Before a circuit breaker's body leaves its cradle, its charged closing spring must be released by a fixed ramp that lifts a 12 mm roller under the body by 5 mm. With x from the racking screw's axis, y from the cradle's front edge and z from the shelf, the roller runs at x 15.8 and, when connected, stands at y 81, its underside at z 35; it must stay free for 52 mm of forward travel and be up at about 64 mm. The floor, at z 6, offers M4 threads at x -11, y 70 and 82, between racks beyond x ±18; a traveller up to z 26.1 sweeps from y 20.4 to 63.2, the screw's 16 mm hub at z 17.5 lies behind it, a 22 mm flange begins at y 90.8, and a front angle at y 14 to 17 reaches z 34. Yearly need: 2,000.

The roller must rise near the cradle's front, where the traveller sweeps the floor, so the ramp stands behind the traveller and reaches forward over it. It is one piece of 3 mm galvanised sheet, laser cut and bent once.

The foot fills y 64 to 88, between the traveller's last position and the flange. It is 3 mm thick and passes 0.5 mm under the screw's hub. The upright stands 0.7 mm from the right rack, and its long arm clears the traveller by 0.6 mm.

Along the arm the edge lies at z 34.5, half a millimetre under the roller, so nothing moves between connected and disconnected. From y 27 to 18 it climbs to z 40, which gives the 5 mm of lift with the body 63 to 65 mm out. The front side falls at about 30° too, so the roller can also climb it when the body is put back. The nose passes 0.4 mm above the front angle.

CAD program (build123d, mm):

```python
"""Discharge ramp. Reaches over the traveller, and lifts the discharge lever as the body leaves or returns on its rails.
Here x counts from the cradle's middle, and the racking screw's axis lies at x 35."""

import math
from build123d import *

def polar(centre, r, angle):
    return (centre[0] + r * math.cos(math.radians(angle)), centre[1] + r * math.sin(math.radians(angle)))


def heading(a, b):
    return math.degrees(math.atan2(b[1] - a[1], b[0] - a[0]))


def spaced(count, pitch, middle=0):
    return [middle + (k - (count - 1) / 2) * pitch for k in range(count)]


ORIGIN = (0, 0)
SHEET = 3  # steel plates, and their inner bend radius
CLEAR = {3: 3.4, 4: 4.5, 5: 5.5, 6: 6.6, 8: 9}  # clearance holes
POLE_PITCH = 70
POLES = spaced(4, POLE_PITCH)
MID = POLES[2]  # middle of fascia, beam and mechanism
FLOOR_Z = 2 * SHEET
ANGLE_Y = 14
ANGLE_H = 34
TRAVELLER_TOP = FLOOR_Z + 20.1
RACK_W = 14
RACK_X = (MID - 25, MID + 25)
RACKING_BLOCK_HALF = RACK_X[1] - MID - RACK_W / 2 - 0.2
FEELER_TOE = (81, 35)
FEELER_LIFT = 5
RAMP_NOSE = (6, ANGLE_H + 0.4)
DISCHARGE_X = 52.6
DISCHARGE_RAMP_X, DISCHARGE_RAMP_Y, DISCHARGE_RAMP_SCREWS = DISCHARGE_X - 0.3 - SHEET / 2, (64, 88), [(24, 70), (24, 82)]
X, Y, Z = Plane.YZ, Plane.XZ, Plane.XY  # sketches on them are in (y, z), (x, z) and (x, y)


def outline(*corners):
    """A polygon; a third number rounds that corner."""
    points = [c[:2] for c in corners]
    if sum(a[0] * b[1] - a[1] * b[0] for a, b in zip(points, points[1:] + points[:1])) < 0:
        points.reverse()
    with BuildSketch() as sketch:
        Polygon(*points, align=None)
        for u, v, r in (c for c in corners if len(c) > 2 and c[2]):
            fillet(sketch.vertices().sort_by_distance((u, v, 0))[0], r)
    return sketch.sketch


def discs(d, *centres):
    with BuildSketch() as sketch:
        with Locations(*(centres or [ORIGIN])):
            Circle(d / 2)
    return sketch.sketch


def bent(t, r, *path):
    """The section of a strip t thick along its middle line, bent at the inner radius r."""
    ways = [heading(a, b) for a, b in zip(path, path[1:])]
    left, right = [], []
    for point, before, after in zip(path, ways[:1] + ways, ways + ways[-1:]):
        turn = (after - before + 180) % 360 - 180
        reach = t / 2 / math.cos(math.radians(turn / 2))
        left.append((*polar(point, reach, before + turn / 2 + 90), turn and (r if turn > 0 else r + t)))
        right.append((*polar(point, reach, before + turn / 2 - 90), turn and (r + t if turn > 0 else r)))
    return outline(*right, *left[::-1])


def pad(plane, start, end, *sketches, draft=0, edge=0, mode=Mode.ADD):
    """Extrudes sketches from one coordinate to another; with draft they narrow toward the end, and edge rounds the rim there."""
    if plane is Y:
        start, end = -start, -end
    faces = [f if f.normal_at().Z > 0 else -f for sketch in sketches for f in sketch.faces()]
    with BuildPart(mode=Mode.PRIVATE):
        solids = [extrude(f, abs(end - start), taper=draft, mode=Mode.PRIVATE).solid() for f in faces]
    if edge:
        solids = [s.fillet(edge, s.faces().sort_by(Axis.Z)[-1].edges()) for s in solids]
    add([plane.offset(start) * (s if end > start else s.mirror(Plane.XY)) for s in solids], mode=mode)


def cut(plane, start, end, *sketches, draft=0, edge=0):
    pad(plane, start, end, *sketches, draft=draft, edge=edge, mode=Mode.SUBTRACT)


x, (front, back), (nose, chin) = DISCHARGE_RAMP_X, DISCHARGE_RAMP_Y, RAMP_NOSE
low, high, crest = FEELER_TOE[1] - 0.5, FEELER_TOE[1] + FEELER_LIFT, nose + 11
behind_angle, waist = ANGLE_Y + SHEET + 0.6, TRAVELLER_TOP + 0.6
with BuildPart() as part:
    pad(Y, front, back, bent(SHEET, SHEET, (x, waist), (x, FLOOR_Z + SHEET / 2), (MID - RACKING_BLOCK_HALF + 0.4, FLOOR_Z + SHEET / 2)))
    pad(X, x - SHEET / 2, x + SHEET / 2, outline(
        (back, waist), (back, low, 3), (crest + 10, low), (crest + 1, high, 2), (crest - 1, high, 2),
        (nose + 2, chin + 1), (nose + 2, chin), (behind_angle, chin, 0.5), (behind_angle, waist, 3)))
    cut(Z, FLOOR_Z, FLOOR_Z + SHEET, discs(CLEAR[4], *DISCHARGE_RAMP_SCREWS))

result = part.part
```
